In a robot joint, this part closes the motor toward the reducer and carries the rotor's front bearing. Depths are from the reducer's rear face, toward the motor.

- Reducer: Ø107, with a pilot Ø66.98 that stands 3 proud and an O-ring of Ø70 bore in its face.
- Motor case: its face is at 5 and its bore is Ø75.9.
- Ten M5 screws on Ø96, the first at 18°, clamp reducer, this part and case together. A Ø5 dowel passes at 72°, and two M3 screws at 0° and 180°.
- Bearing: 30 × 42 × 7, from 6.5 to 13.5, put in from the reducer's side. Its width may be 0.12 under size. Its outer ring must be held both ways.
- A retaining ring, Ø58, with three M2.5 screws on Ø52, goes over the bearing.
- The motor's windings begin at 15.
- Up to 204 N m passes through the clamped stack.

Three fits have to share one axis: the reducer's pilot, the motor case and the bearing. That makes it a turned part. In 6061-T6 it is light and expands with an aluminium case.

The flange is Ø107 and 5 thick, flat where the O-ring seals. A Ø67 bore takes the reducer's pilot, and a Ø75.86 shoulder enters the case. The clamped flange passes the torque on, and its holes for screws and dowel have clearance, so they don't fight the pilots.

The bearing's seat is Ø41.99, a light press. It is 6.85 deep for a 7 mm bearing, which stands 0.15 proud. Even a ring 0.12 under width is still nipped by the retainer. At the far end a 1 mm lip, with a 39.4 bore, stops the outer ring only.

The boss ends at 14.5, half a millimetre before the windings.

CAD program (CadQuery, mm):

```python
"""Large bearing plate. The reducer's rear face lies on z = 58, and Z points toward the motor."""

import cadquery as cq

FIT = 0.04
LEAD_IN = 0.5
SEAT_GRIP = 0.01
RETAINER_SCREW = 2.5
RETAINER_NIP = 0.15
PLATE_LIP = 1  # behind the front bearing: the lip on its outer ring

# Strain wave gear unit with the mounting sizes of size 25
gear_d, gear_pilot = 107, 67
gear_end, pilot_l = 58, 3
gear_pcd, gear_screws, gear_screw = 96, 10, 5
tie_screw = 3
gear_dowel, gear_dowel_angle = 5, 72
flange_t = 5
case_z = gear_end + flange_t

# The front bearing (bore, outside, width) is held both ways: its outer ring between a lip and a retainer
front_bearing, front_z = (30, 42, 7), 64.5
front_end, lip_bore, retainer_d, retainer_pcd = front_z + front_bearing[2], 39.4, 58, 52
plate_end = front_z + 5

# Frameless motor and its case
stator_d = 76
stator_seat = stator_d - 0.1  # still tight when 80 K warmer

CLEAR = {2.5: 2.9, 3: 3.4, 4: 4.5, 5: 5.5, 6: 6.6, 8: 9, 10: 11, 12: 13.5}


def chamfered(points):
    """A turned outline (diameter, z), in which a third number breaks that corner."""
    out = []
    for k, (d, z, *size) in enumerate(points):
        here = cq.Vector(d / 2, z)
        for other in (points[k - 1], points[(k + 1) % len(points)]) if size else ():
            corner = here + (cq.Vector(other[0] / 2, other[1]) - here).normalized() * size[0]
            out.append((2 * corner.x, corner.y))
        if not size:
            out.append((d, z))
    return out


# The bearing goes in from the gear's side, and stands a little proud of its seat, so that the retainer nips it.
seat, pilot, recess = front_bearing[1] - SEAT_GRIP, stator_seat - FIT, retainer_d + 1
step, floor, end = gear_end + pilot_l + 0.3, front_z + RETAINER_NIP, front_end + PLATE_LIP
bearing_plate_profile = [
    (gear_pilot, gear_end, 0.3),
    (gear_d, gear_end, LEAD_IN),
    (gear_d, case_z, LEAD_IN),
    (pilot, case_z),
    (pilot, plate_end, LEAD_IN),
    (seat + 6, plate_end),
    (seat + 6, end, 0.3),
    (lip_bore, end),
    (lip_bore, front_end),
    (seat, front_end),
    (seat, floor, 0.3),
    (recess, floor),
    (recess, step),
    (gear_pilot, step),
]

plate = (
    cq.Workplane("XZ")
    .polyline([(d / 2, z) for d, z in chamfered(bearing_plate_profile)])
    .close()
    .revolve(360, (0, 0, 0), (0, 1, 0))
)

# The dowel lets the clamped stack into the joint's housing one way only.
result = (
    plate.copyWorkplane(cq.Workplane("XY", origin=(0, 0, end)))
    .polarArray(gear_pcd / 2, 180 / gear_screws, 360, gear_screws)
    .hole(CLEAR[gear_screw])
    .polarArray(gear_pcd / 2, gear_dowel_angle, 360, 1)
    .hole(gear_dowel + 0.2)
    .polarArray(gear_pcd / 2, 0, 360, 2)
    .hole(CLEAR[tie_screw])
    .polarArray(retainer_pcd / 2, 0, 360, 3)
    .hole(RETAINER_SCREW)
)
```
